In a robot's forearm four wires come out of a joint that turns up to 175° each way. They may twist inside the joint, but no twist may travel on to the terminals beyond.
- The wires are two AWG20 of about 1.8 mm and two AWG30 of about 0.8 mm, all with silicone insulation.
- They run along the middle of a round aluminium bore, 40 mm in diameter, where they must be held.
- The piece goes on after the wires have been threaded through and may not cut or crush them.
- It stays in place for the life of the joint.
- 60 a year.

A soft disc that fills the bore and squeezes the bundle holds the two thick wires in one piece; a filling of silicone in its hole holds the thin pair as well. It is 39.9 mm across, which leaves 0.05 mm all round for the glue that keeps it from turning.

The central hole is 3.4 mm. The two thick wires side by side measure 3.6 mm, so the rubber presses on them lightly, while the thin pair lies in the spaces beside them. The rubber alone would leave it loose there: across the thin pair the bundle measures only 2.7 mm, which leaves 0.7 mm of the hole free, so these two wires could turn and pass their twist on. Once the disc is in place, and while the end of the bore is still open, the hole is therefore filled through its whole 3 mm with neutral-cure silicone round all four wires. The smaller disc in the joint's drive board has the same hole; its designer is asked for the same filling, done last, with the joint left in the middle of its travel until that has set. A slit 0.5 mm wide runs from the hole to the edge; the disc is opened there and slipped over wires that are already in place. The silicone is pressed into the slit too, which keeps the filling from turning in the round hole.

EPDM gives way round the insulation where a metal clamp could cut it. At 3 mm the disc is thick enough for a glued rim and can be cut straight from sheet, so sixty a year need no mould.

The part in CadQuery (millimetres); the silicone goes in at assembly, and the smaller disc in the joint's drive board is a piece of its own:

```python
"""Wire grip. A slit rubber disc round the four bus wires. It sits beyond the joint, and a smaller one in the middle of the joint's drive board:
once the holes of both are filled with silicone round the wires, the twist stays in the wires between the two, and none reaches a terminal."""

import cadquery as cq

BOND = 0.05  # glue line
GRIP_T = 3  # thickness of the rubber discs that grip the bus wires

radius, hole_r = 20 - BOND, 1.7

slit = cq.Workplane("XY").box(0.5, radius + 1, GRIP_T, centered=(True, False, False))

result = (
    cq.Workplane("XY")
    .circle(radius)
    .extrude(GRIP_T)
    .faces(">Z")
    .workplane()
    .hole(2 * hole_r)
    .cut(slit)
)
```
